The base carries everything in a plug-in power supply, 68.5 wide, 185 long and 40.2 high. Seen from the fan end: x from the left, y inward from the face, z up from the underside.

- Main board: six M3 fixings at x/y 6.4/38, 59.5/38, 61.8/74, 6.4/127, 6.4/169.5, 61.8/178; underside at z = 4.
- Fan 40 x 40 x 28, front at y = 3.8, axis x/z 21.7/20.4, on rubber grommets in 5.8 holes, 32 square. It blows out through the face.
- Inlet cut-out 20 x 27.5 at x/z 56/17; earth fixing M4 at x/y 60.8/28.
- Lamp hole 4.6 at x/z 48.7/36.2.
- Handle pulls 75 N forward at x = 0 and x = 43.4, z = 19.9, on one screw from each side at y = -2.8. A bracket on the floor, fixed at x/y 47.6/8 and 47.6/26, takes the right end.
- A latch plate, z = 38 to 39, sweeps the face from x = 53 rightwards.
- A separate cover with an end grille closes top, right and rear, screwed at y/z 38/35.4, 145/35.4, 180/17 and 180/32.8 (left), 4.5/34 (right). It is cut away over the fan, x 0 to 42.9 and y 0 to 32.3, where fan and face rise to z = 40.4. Its right wall has a window 4 long and 2.2 high at y/z 180/5.8 for a peg on the base.
- 200,000 a year.

One folded sheet can give the floor, the left wall and the face, so the handle's left pull and the fan's weight need no joint. I use 0.8 mm galvanised steel from a progressive die.

The fan is 40 mm high, and its underside at z = 0.4 lies below the floor's inner face. A 36.4 x 28.6 window lets it hang clear. The guard's spokes and hub are cut in the face itself.

The lower grommets sit almost in the bend between floor and face, so that bend is interrupted under them. The lower right seat opens downward into the relief, 4 mm wide from the hole straight down. The round hole alone would break through the face's lower edge by only 0.1, and leave a gap 1.5 mm wide between two thin, sharp points against the rubber. At 4 mm the opening still holds the grommet's 5.8 neck.

The left ear runs straight on from the side wall, 9 mm high, and takes its 75 N in tension. A slot beside the fan passes the bracket's ear.

To the right of x = 53 the face stops at z = 37.3, which frees the latch and gives it a stop. A tab bent back from the face holds the cover's right screw in a drawn, tapped collar. On the right, a 9 mm lip stiffens the floor and backs the cover.

CAD program (FreeCAD, mm):

```python
"""Base."""

import math
import FreeCAD as App
import Part
from FreeCAD import Vector

W, L, H = 68.5, 185, 40.2
T = 0.8  # sheet, and its inner bend radius
BEND, RELIEF = 2 * T, 2  # from a corner to the end of its bend, and of a bend's relief
WALL_TOP = H - T
LIP_TOP, LIP_FRONT = 9, 4  # the base's right lip
PEG, PEG_D, PEG_H = (180, 5.8), 2, 0.45  # y, z: the base's peg in the cover's window
SCREW_D, SCREW_HEAD, COLLAR, SINK_DEPTH = 3, 5.5, 1, 0.55  # M3 in drawn collars
RIVET_HEAD = 4.2
SIDE_SCREW = (4.5, 34)  # y, z; clear of the bend
HEM_SCREWS = [(38, 35.4), (145, 35.4)]
GRILLE_FIXINGS = [(180, 17), (180, 32.8)]
FAN = 40
FAN_DEPTH = 28
FAN_PITCH = 32
FAN_X = 21.7
FAN_Z = 20.4
GROMMET_D = 8.4
GROMMET_NECK = 5.8
SEAT_MOUTH = 4  # the lower right grommet's seat opens this wide into the bend's relief
GROMMET_REAR = 3
FAN_Y = T + GROMMET_REAR
FAN_SCREWS = [(FAN_X + i * FAN_PITCH / 2, FAN_Z + k * FAN_PITCH / 2) for k in (1, -1) for i in (-1, 1)]
FAN_BAY = (42.9, FAN_Y + FAN_DEPTH + 0.5)  # cut out of the cover
FAN_WINDOW = (36.4, FAN_DEPTH + 0.6)  # in the floor: the fan hangs clear in it, on its grommets
FACE_LEFT = 1.2
GUARD_D, GUARD_FLATS, GUARD_HUB = 40.2, 37, 21.6  # the hub lies flat in the face
GUARD_FOOT = 2 * BEND  # lower edge of the openings
SPOKE = [(8.4, 5.2), (10.8, 10), (11.3, 18), (13.6, 18), (12.2, 9), (10, 1.5)]
HANDLE_Z = 19.9
HANDLE_W = 2 * FAN_X
EAR = 6.2
EAR_H = 9
EAR_SCREW = 2.8
BRACKET_X = HANDLE_W - T
BRACKET_RIVETS = [(47.6, 8), (47.6, 26)]
INLET_X, INLET_Z = 56, 17
INLET_CUT = (20, 27.5)
WINDOW_FOOT, WINDOW_TOP = INLET_Z - INLET_CUT[1] / 2, INLET_Z + INLET_CUT[1] / 2
LAMP = (48.7, 36.2)
HOLDER_NECK = 4.6
SLOT_LEFT, SLOT_FOOT = 53, 37.3
STANDOFF_D = 4.2
BOARD_HOLES = [(6.4, 38), (59.5, 38), (61.8, 74), (6.4, 127), (6.4, 169.5), (61.8, 178)]
EARTH_POST = (60.8, 28)
EARTH_POST_D = 7.1

X, Y, Z = Vector(1, 0, 0), Vector(0, 1, 0), Vector(0, 0, 1)


def span(xs, ys, zs):
    """A box between limits."""
    return Part.makeBox(xs[1] - xs[0], ys[1] - ys[0], zs[1] - zs[0], Vector(xs[0], ys[0], zs[0]))


def folded(placement, length, a, b):
    """Sheet bent once, its outer corner at the placement's origin, with legs a and b along its x and y."""
    outer = BEND - BEND * math.sqrt(0.5)
    inner = BEND - T * math.sqrt(0.5)
    p = [
        Vector(a, 0, 0),
        Vector(BEND, 0, 0),
        Vector(0, BEND, 0),
        Vector(0, b, 0),
        Vector(T, b, 0),
        Vector(T, BEND, 0),
        Vector(BEND, T, 0),
        Vector(a, T, 0),
    ]
    profile = Part.Wire(
        [
            Part.LineSegment(p[0], p[1]).toShape(),
            Part.Arc(p[1], Vector(outer, outer, 0), p[2]).toShape(),
            Part.LineSegment(p[2], p[3]).toShape(),
            Part.LineSegment(p[3], p[4]).toShape(),
            Part.LineSegment(p[4], p[5]).toShape(),
            Part.Arc(p[5], Vector(inner, inner, 0), p[6]).toShape(),
            Part.LineSegment(p[6], p[7]).toShape(),
            Part.LineSegment(p[7], p[0]).toShape(),
        ]
    )
    sheet = Part.Face(profile).extrude(Vector(0, 0, length))
    sheet.Placement = placement
    return sheet


def plate(points):
    """A polygon of x, z points, as thick as the face."""
    corners = [Vector(x, 0, z) for x, z in points]
    return Part.Face(Part.makePolygon(corners + corners[:1])).extrude(Vector(0, T, 0))


def discs(places, d):
    """Round cutters through the face at x, z places."""
    return [Part.makeCylinder(d / 2, T, Vector(x, 0, z), Y) for x, z in places]


def countersunk(head, place, direction):
    """Cutter for a countersunk hole through the sheet."""
    neck = head / 2 - SINK_DEPTH
    sink = Part.makeCone(head / 2, neck, SINK_DEPTH, place, direction)
    return sink.fuse(Part.makeCylinder(neck, T, place, direction))


def edges_along(shape, axis):
    return [e for e in shape.Edges if abs(e.tangentAt(e.FirstParameter).dot(axis)) > 0.999]


def guard_openings():
    centre = Vector(FAN_X, 0, FAN_Z)
    half = GUARD_FLATS / 2
    flats = span((FAN_X - half, FAN_X + half), (0, T), (FAN_Z - half, FAN_Z + half))
    # the hub's seam lies under a spoke
    hub = Part.makeCylinder(GUARD_HUB / 2, T, centre, Y).rotated(centre, Y, -25)
    spoke = plate([(FAN_X + x, FAN_Z + z) for x, z in SPOKE])

    openings = Part.makeCylinder(GUARD_D / 2, T, centre, Y).common(flats).cut(hub)
    for k in range(4):
        openings = openings.cut(spoke.rotated(centre, Y, 90 * k))
    openings = openings.cut(discs(FAN_SCREWS, GROMMET_D)).cut(span((0, W), (0, T), (0, GUARD_FOOT)))
    openings = openings.removeSplitter()
    corners = [
        e
        for e in edges_along(openings, Y)
        if math.dist((e.CenterOfMass.x, e.CenterOfMass.z), (FAN_X, FAN_Z)) < GUARD_HUB / 2 + 0.1
    ]
    return openings.makeFillet(T, corners)


window_x = [INLET_X + k * INLET_CUT[0] / 2 for k in (-1, 1)]
between = (FAN_SCREWS[0][0] + 3.8, FAN_SCREWS[1][0] - 3.8)
seat_x, seat_z = FAN_SCREWS[3]  # lower right

# floor, left wall and right lip
left = folded(App.Placement(Vector(0, L, 0), App.Rotation(X, 90)), L - RELIEF, W / 2, WALL_TOP)
right = folded(
    App.Placement(Vector(W - T, RELIEF, 0), App.Rotation(Vector(0, 1, 1), 180)),
    L - RELIEF,
    W / 2,
    LIP_TOP,
)
base = (
    left.fuse(right)
    .cut(span((W - T - BEND, W), (0, LIP_FRONT), (0, LIP_TOP)))
    .fuse(span((0, T), (0, RELIEF), (BEND, WALL_TOP)))
    .fuse(span((0, T), (-EAR, 0), (HANDLE_Z - EAR_H / 2, HANDLE_Z + EAR_H / 2)))
    .removeSplitter()
)

# the face, bent up from the floor between the reliefs under the grommets
for xs in (between, (FAN_BAY[0] + 1, W - T - BEND)):
    upright = App.Placement(Vector(xs[0], 0, 0), App.Rotation(Vector(1, 1, 1), 120))
    base = base.fuse(folded(upright, xs[1] - xs[0], RELIEF, RELIEF))
face = plate(
    [
        (FACE_LEFT, FAN_Z - FAN / 2),
        (between[0] - 1, FAN_Z - FAN / 2),
        (between[0] - 1, BEND),
        (W - T - 0.2, BEND),
        (W - T - 0.2, LIP_TOP),
        (window_x[1], LIP_TOP),
        (window_x[1], WINDOW_FOOT),
        (window_x[0], WINDOW_FOOT),
        (window_x[0], WINDOW_TOP),
        (W - T - BEND, WINDOW_TOP),
        (W - T - BEND, SLOT_FOOT),
        (SLOT_LEFT, SLOT_FOOT),
        (SLOT_LEFT, WALL_TOP),
        (FAN_BAY[0] - 0.4, WALL_TOP),
        (FAN_BAY[0] - 0.4, FAN_Z + FAN / 2),
        (FACE_LEFT, FAN_Z + FAN / 2),
    ]
)
ear_slot = span(
    (BRACKET_X - 0.15, BRACKET_X + T + 0.15),
    (0, T),
    (HANDLE_Z - (EAR_H + 0.3) / 2, HANDLE_Z + (EAR_H + 0.3) / 2),
)
face = (
    face.cut(ear_slot)
    .cut(discs(FAN_SCREWS, GROMMET_NECK))
    .cut(discs([LAMP], HOLDER_NECK))
    .cut(guard_openings())
    .cut(span((seat_x - SEAT_MOUTH / 2, seat_x + SEAT_MOUTH / 2), (0, T), (0, seat_z)))
)
side_tab = folded(
    App.Placement(Vector(W - T, 0, SLOT_FOOT), App.Rotation(Y, 180)),
    SLOT_FOOT - WINDOW_TOP,
    BEND + 1,
    SIDE_SCREW[0] + 3.2,
)
window_y = FAN_Y + FAN_DEPTH / 2
fan_window = span(
    (FAN_X - FAN_WINDOW[0] / 2, FAN_X + FAN_WINDOW[0] / 2),
    (window_y - FAN_WINDOW[1] / 2, window_y + FAN_WINDOW[1] / 2),
    (0, T),
)
fan_window = fan_window.makeFillet(0.5, edges_along(fan_window, Z))
base = base.fuse(face).fuse(side_tab).removeSplitter().cut(fan_window)

# fixings
for y, z in (*HEM_SCREWS, *GRILLE_FIXINGS, (-EAR_SCREW, HANDLE_Z)):
    base = base.cut(countersunk(SCREW_HEAD, Vector(0, y, z), X))
for x, y in BRACKET_RIVETS:
    base = base.cut(countersunk(RIVET_HEAD, Vector(x, y, 0), Z))
for places, d in ((BOARD_HOLES, STANDOFF_D), ([EARTH_POST], EARTH_POST_D)):
    base = base.cut([Part.makeCylinder(d / 2, T, Vector(x, y, 0)) for x, y in places])
base = base.fuse(Part.makeCylinder(PEG_D / 2, PEG_H, Vector(W - T, *PEG), X)).cut(
    Part.makeCylinder(PEG_D / 2, PEG_H, Vector(W - 2 * T, *PEG), X)
)

# drawn M3 collar on the inner face of the side tab
collar_end = Vector(W - 2 * T - COLLAR, *SIDE_SCREW)
collar = Part.makeCylinder((SCREW_D + T) / 2, COLLAR, collar_end, X)
thread = Part.makeCylinder(SCREW_D / 2, 2 * COLLAR, collar_end, X)
result = base.fuse(collar).cut(thread).removeSplitter()
Part.show(result)
```
